A flap servo sits inside a drone's starboard wing and is changed through a window in the upper skin. The window needs a removable cover that keeps rain and wind off the moving arm.

Datum: the middle of the servo arm on its axis, which runs spanwise, seen from above.

1. The window runs from 22 mm behind to 34 mm ahead, and from 27 mm inboard to 11 mm outboard.
2. The skin is gently curved aluminium, 0.8 mm thick, and lies 15 mm above the axis.
3. The arm is 18 mm long with an end of 3.5 mm radius, so it stands 6.5 mm out of the skin. It swings up to 30 degrees.
4. A pushrod with 7 mm ends runs aft beside the arm, just above the skin, to the flap.
5. A 12 mm bolt hole, centred 38.4 mm inboard and 3.2 mm ahead, must stay open.
6. Suction reaches 1 kPa. Sixty a year.

The arm stands out of the skin, so a flat plate cannot close this window. I make a thin lid that follows the wing's curve, with a streamlined blister over the arm. Sintered PA12 gives both in one piece without a tool, which suits sixty a year.

The lid is 82 × 62 mm and 1.3 mm thick. Its inboard edge lies 32 mm from the arm's middle, 0.4 mm short of the bolt hole. The blister's roof clears the arm's end by about 2.5 mm. Its rear is open, because the pushrod has to leave there and move with the flap; rain from ahead runs over it.

Four M3 screws stand 70 mm apart fore and aft and 45 mm across, outside the window, where the lid rests on skin. Suction pulls with only 0.082 × 0.062 × 1,000 = 5 N, so the screws are there for repeated removal, not strength. They turn in self-locking nut plates bonded under the skin, since 0.8 mm of aluminium holds less than two turns of M3 thread. It is painted with the wing.

The part in build123d (millimetres):

```python
"""Starboard flap lid. The lid on a servo's window, with a blister over the arm that is open to the rear.

It is built at its place in the aircraft: x points forward, y to port, and z up from the level of the wing's leading edge.
The brief's datum, the arm's middle on its axis, lies at (-69.2, -578.4, 5.5)."""

import math
from bisect import bisect
from itertools import accumulate
from build123d import *

CUT, KEEP = Mode.SUBTRACT, Mode.INTERSECT
X = Vector(1, 0, 0)
Y = Vector(0, 1, 0)
OUTER_BOND = 0.18
CLEAR = {2.2: 2.6, 2.5: 2.9, 2.9: 3.4, 3: 3.4, 4: 4.5, 5: 5.5, 6: 6.6}
WING_Z = 375
PANEL_Y = 965
AILERON_END = 1712
LEADING = [(0, 61), (965, 58), (1100, 57), (1250, 52), (1400, 42), (1530, 26), (1650, 4), (1760, -24)]  # y, x
HINGE_ROOT, HINGE_PANEL, HINGE_TIP = -146, -121, -94  # x of the hinge line at the middle, the panel joint and the aileron's end
FLAP_R = 8
AILERON_TIP_R = 4
CROWN, BELLY = 0.13, 0.05  # height over and depth under the parting, as shares of the chord ahead of the hinge
FLAP_HORN_Y = 580
AILERON_HORN_Y = 1346
WING_ROD = 62
SERVO_RISE = {"flap": 5.5, "aileron": 3.6}
WINDOW_X, WINDOW_Y = {"flap": (-22, 34), "aileron": (-34, 17)}, (-27, 11)  # the way to a wing's servo, from its arm
LID, LID_Y, LID_SCREW_Y, LID_SCREW, LID_RIM = 1.3, (-32, 30), (-21, 24), 7, 13


def block(xs, ys, zs, mode=Mode.ADD, r=0, about=Axis.Z):
    """A block between the given limits; r rounds its edges along one axis."""
    (x0, x1), (y0, y1), (z0, z1) = sorted(xs), sorted(ys), sorted(zs)
    solid = Solid.make_box(x1 - x0, y1 - y0, z1 - z0, Plane((x0, y0, z0)))
    add(solid.fillet(r, solid.edges().filter_by(about)) if r else solid, mode=mode)


def boss(places, along, d, length, mode=Mode.ADD):
    """Round bosses, or holes, that start at the given places."""
    add([Solid.make_cylinder(d / 2, length, Plane(Vector(p), z_dir=along)) for p in places], mode=mode)


def holes(places, along, d, depth):
    boss(places, along, d, depth, CUT)


def seat_holes(seats, d, depth, start=3):
    """Holes square to a skin, at seats of point and normal."""
    for point, normal in seats:
        holes([point + normal * start], -normal, d, depth + start)


def between(a, b, share):
    return a + (b - a) * share


def arch(left, right, high, n_left, n_right, lean=0.0, count=16):
    """Points (u, v) at even steps on a superelliptic arch from (-left, 0) over (0, high) to (right, 0); its legs lean in by lean."""
    fine = []
    for k in range(401):
        c, s = -math.cos(k * math.pi / 400), math.sin(k * math.pi / 400) if 0 < k < 400 else 0
        reach, n = (left, n_left) if c < 0 else (right, n_right)
        v = high * s ** (2 / n)
        fine.append((math.copysign(abs(c) ** (2 / n) * (reach - lean * v), c), v))
    points = []
    for half in (fine[:201], fine[200:]):
        run = [0, *accumulate(math.dist(a, b) for a, b in zip(half, half[1:]))]
        for k in range(count // 2):
            i = min(bisect(run, s := run[-1] * k / (count // 2)) - 1, 199)
            points.append(tuple(between(p, q, (s - run[i]) / (run[i + 1] - run[i])) for p, q in zip(half[i], half[i + 1])))
    return points + [fine[-1]]


def curve(points, closed=False):
    return Edge.make_spline([Vector(p) for p in points], periodic=closed, parameters=list(range(len(points) + closed)))


def closed(points, *corners):
    """A curve through points, closed by straight lines over the corners."""
    way = [points[-1], *corners, points[0]]
    return Wire([curve(points), *(Edge.make_line(a, b) for a, b in zip(way, way[1:]))])


def facing(surface, u, v):
    """The point of surface(u, v), and the unit normal there."""
    p = Vector(surface(u, v))
    return p, (Vector(surface(u + 2, v)) - Vector(surface(u - 2, v))).cross(Vector(surface(u, v + 0.5)) - Vector(surface(u, v - 0.5))).normalized()


def leading(y):
    """x of the wing's leading edge."""
    near = sorted(LEADING[1:], key=lambda p: abs(p[0] - y))[:4]
    if y <= PANEL_Y:
        return between(LEADING[0][1], LEADING[1][1], y / PANEL_Y)
    return sum(x * math.prod((y - v) / (u - v) for v, _ in near if v != u) for u, x in near)


def hinge_x(y):
    return between(HINGE_ROOT, HINGE_PANEL, y / PANEL_Y) if y <= PANEL_Y else between(HINGE_PANEL, HINGE_TIP, (y - PANEL_Y) / (AILERON_END - PANEL_Y))


def hinge_r(y):
    return between(FLAP_R, AILERON_TIP_R, max(y - PANEL_Y, 0) / (AILERON_END - PANEL_Y))


def wing_point(y, way, t, wall=0):
    """A point (x, z) of the upper (1) or lower (-1) surface: t runs from 0 at the nose to 1 at the hinge; wall moves it inward."""
    chord = leading(y) - hinge_x(y)
    high = chord * (CROWN if way > 0 else BELLY)

    def surface(s):
        u, peak = s * s, 0.38 if way > 0 else 0.3
        nose = (1 - (1 - min(u / peak, 1)) ** 2) ** 0.5
        z = high * nose ** (1.12 if way > 0 else 0.75) + (hinge_r(y) - high) * (max(u - peak, 0) / (1 - peak)) ** 1.9
        return Vector(leading(y) - chord * u, z)
    along = (surface(t + 1e-4) - surface(t)).normalized() if t else Vector(0, 1)
    p = surface(t) + Vector(-along.Y, along.X) * wall
    return p.X, way * p.Y


FOIL = (0, 0.04, 0.09, 0.15, 0.22, 0.3, 0.4, 0.5, 0.6, 0.7, 0.8, 0.9, 1)


def wing_line(y, way, wall=0):
    """The surface from the nose to the hinge at station y, as points in space."""
    return [(x, y, z) for x, z in (wing_point(abs(y), way, t, wall) for t in FOIL)]


def wing_z(y, x, way, wall=0):
    """The height of a surface at x."""
    low, high = 0.02, 1.1
    for _ in range(24):
        t = (low + high) / 2
        low, high = (t, high) if wing_point(abs(y), way, t, wall)[0] > x else (low, t)
    return wing_point(abs(y), way, t, wall)[1]


def ellipse_cap(x, rows, wall=0):
    """A blister along x over the plane y = 0, through rows of (x, half width, height)."""
    return Solid.make_loft([closed([(x + at, v, u) for u, v in arch(half - wall, half - wall, high - wall, 3, 3, count=8)]) for at, half, high in rows])


def sweep_of(y):
    return math.atan(hinge_x(y + 0.5) - hinge_x(y - 0.5))


def hinge_frame(side, y):
    """On the hinge line at station y: x forward, y up, z along the hinge to starboard."""
    a = sweep_of(y)
    return Plane((hinge_x(y), side * y, WING_Z), (math.cos(a), -side * math.sin(a), 0), (-side * math.sin(a), -math.cos(a), 0)).location


def servo_axis(kind):
    return math.sqrt(WING_ROD ** 2 - SERVO_RISE[kind] ** 2), SERVO_RISE[kind]


def arm_at(kind):
    """x and y of a servo's arm in the port wing."""
    y, u = FLAP_HORN_Y if kind == "flap" else AILERON_HORN_Y, servo_axis(kind)[0]
    return hinge_x(y) + u, y - u * math.tan(sweep_of(y))


def servo_window(kind, side):
    """Limits in x and y of the window in the upper skin through which a servo is changed."""
    x, y = arm_at(kind)
    return [x + u for u in WINDOW_X[kind]], [side * (y + v) for v in WINDOW_Y]


def lid_seats(kind, side):
    """The places of a lid's screws on the upper skin, each with its normal."""
    rear, front = servo_window(kind, side)[0]
    return [facing(lambda x, y: (x, y, wing_z(y, x, 1)), u, side * (arm_at(kind)[1] + v)) for u in (rear - LID_SCREW, front + LID_SCREW) for v in LID_SCREW_Y]


def wing_profile(y, gap):
    """The wing's outside at a station, grown by a gap, about the hinge line in the xy plane."""
    upper, lower = ([(x - hinge_x(y), z) for x, _, z in wing_line(y, way, -gap)] for way in (1, -1))
    return Wire([curve(upper), Edge.make_line(upper[-1], lower[-1]), curve(lower[::-1])])


BLISTER = [(-27, 9.2, 23.5), (-12, 9.6, 25), (4, 9.6, 25.5), (17, 9, 24), (27, 7, 20), (36, 4, 14)]  # from the servo's axis: x, outer half width less 4, height
kind = "flap"
side = -1

(rear, front), ys = servo_window(kind, 1)[0], [arm_at(kind)[1] + v for v in LID_Y]
u, v = servo_axis(kind)
over_arm = Pos(0, 0, -WING_Z) * hinge_frame(1, FLAP_HORN_Y if kind == "flap" else AILERON_HORN_Y) * Pos(0, v, 2.4)

def wing(gap):
    return Solid.make_loft([Plane((hinge_x(y), y, 0), X, -Y) * wing_profile(y, gap) for y in (ys[0] - 2, ys[1] + 2)], True)
with BuildPart() as part:
    add(wing(OUTER_BOND + LID))
    block((rear - LID_RIM, front + LID_RIM), ys, (3, 40), KEEP, 8)
    add(over_arm * ellipse_cap(u, [(x, half + 4, high) for x, half, high in BLISTER]))
    add(over_arm * Pos(0, -0.1, 0) * ellipse_cap(u, [(x - 1, half + 2, high) for x, half, high in BLISTER[:-1]], LID), mode=CUT)
    add(over_arm * Solid.make_box(u + BLISTER[0][0] - 0.3, 30, 15, Plane((0, -2, -7.5))), mode=CUT)
    add(wing(OUTER_BOND), mode=CUT)
    seat_holes(lid_seats(kind, 1), CLEAR[3], 1)
    if side < 0:
        mirror(about=Plane.XZ, mode=Mode.REPLACE)

result = part.part
```
